The turning table of a sputter coater carries a 100 mm wafer, 0.5 mm thick, or samples of 76, 51 or 20 mm, at 2 to 20 rpm and up to 500 °C. Down from its top face, a Ø10 stainless shaft ends at 4.8 mm, with an M4 thread in its end and two flats 8 mm apart and 1.3 mm high; a Ø130 heater at 700 °C starts at 9 mm, the heads of its three screws, at 55 mm radius, reach up to 7.5 mm, and a fixed skirt of Ø146 stands round the table. Two spring clips hold the sample, each on an M3 screw with its tip 21 mm further in, and tweezers must get under the wafer's edge. It works in vacuum with argon and oxygen, loads stay under 5 N, and 40 are built a year.

All heat must arrive by radiation, since the table turns. Its underside is therefore sprayed black: at 500 °C it takes 0.0133 m² x 30.6 kW/m² x 0.74 = 301 W, while the wafer, at an emissivity of 0.7, loses 112 W and the bare steel of top and edge, at 0.35, 72 W: 184 W in all. If black, top and edge would lose 365 W and the table would stop at about 475 °C, so they are left unsprayed, and are cleaned back to bare steel when sputtered films and oxide darken them. It is turned from 310 stainless, which resists heat and grows like its screw and shaft.

The disc is Ø140 x 6, 3 mm clear of the skirt and 1.5 mm over the heater's screw heads. A Ø100.6 pocket, 0.4 mm deep, centres the wafer and leaves it 0.1 mm proud for the clips. A 12 mm notch runs 6 mm under its edge for tweezers.

A slot below, 8.05 mm wide and 1.2 mm deep, takes the shaft's flats. It is shallower than they are high, so the table seats on the shaft's end face. The screw's head lies 0.6 mm under the wafer.

M3 holes at 65, 54, 42 and 28 mm radius put the clips' tips 3 to 6 mm inside each sample's edge. They go right through and trap no gas.

The part in FreeCAD (millimetres):

```python
"""Platen. Its underside is sprayed black (emissivity 0.85): at 500 C it can take 301 W from the heater, and loses 184.

z = 0 is its underside and z points up; its top face is z = 6.
"""

import FreeCAD as App
import Part
from FreeCAD import Vector

CLEAR = {3: 3.4, 4: 4.5, 5: 5.5, 6: 6.6, 8: 9}
SUNK_HEAD = 2.24  # ISO 10642: head over thread
SHAFT_FLATS = 8
SHAFT_KEY_H = 1.3
PLATEN_D = 140
PLATEN_T = 6
WAFER_D = 100
POCKET_H = 0.4
CLIP_RADII, NOTCH_W, NOTCH_DEPTH, NOTCH_R = (65, 54, 42, 28), 12, 1.5, 44  # the clips' holes, for samples of 100, 76, 51 and 20
POCKET_D = WAFER_D + 0.6
PLATEN_SINK = 1
PLATEN_SLOT = SHAFT_KEY_H - 0.1


def disc(d, z0, z1, x=0, y=0):
    return Part.makeCylinder(d / 2, z1 - z0, Vector(x, y, z0))


def slab(w, h, z0, z1, radius):
    """A box; radius rounds its edges along z."""
    box = Part.makeBox(w, h, z1 - z0, Vector(-w / 2, -h / 2, z0))
    return box.makeFillet(radius, [e for e in box.Edges if e.BoundBox.ZLength > (z1 - z0) / 2])


def countersunk(d, z, sink):
    """A clearance hole for an ISO 10642 screw whose head is flush with the face at z.

    Its 90 degree cone widens on up to the surface, sink above z.
    """
    head_h = (SUNK_HEAD * d - CLEAR[d]) / 2
    cone = Part.makeCone(CLEAR[d] / 2, SUNK_HEAD * d / 2 + sink, head_h + sink, Vector(0, 0, z - head_h))
    return disc(CLEAR[d], 0, z).fuse(cone)


def milled_slot(width, start, end, z0, z1):
    """A round-ended slot between two centres."""
    start, end = Vector(*start, z0), Vector(*end, z0)
    way = (end - start).normalize() * (width / 2)
    side = Vector(-way.y, way.x, 0)
    wire = Part.Wire([
        Part.Arc(start + side, start - way, start - side).toShape(),
        Part.LineSegment(start - side, end - side).toShape(),
        Part.Arc(end - side, end + way, end + side).toShape(),
        Part.LineSegment(end + side, start + side).toShape(),
    ])
    return Part.Face(wire).extrude(Vector(0, 0, z1 - z0))


# Heat-resisting steel grows like its screw and shaft, and doesn't creep under the seat's 40 MPa
platen = disc(PLATEN_D, 0, PLATEN_T)
platen = platen.makeChamfer(0.5, [e for e in platen.Edges if isinstance(e.Curve, Part.Circle)])
platen = platen.cut(disc(POCKET_D, PLATEN_T - POCKET_H, PLATEN_T))  # pocket for a 100 mm wafer
platen = platen.cut(slab(16, SHAFT_FLATS + 0.05, 0, PLATEN_SLOT, 3))
platen = platen.cut(countersunk(4, PLATEN_T - PLATEN_SINK, PLATEN_SINK))  # the head lies under the wafer
platen = platen.cut(milled_slot(NOTCH_W, (0, NOTCH_R + NOTCH_W / 2), (0, PLATEN_D / 2), PLATEN_T - NOTCH_DEPTH, PLATEN_T))  # for tweezers
for radius in CLIP_RADII:
    for side in (-1, 1):
        platen = platen.cut(disc(3, 0, PLATEN_T, side * radius))

result = platen.removeSplitter()
Part.show(result)
```
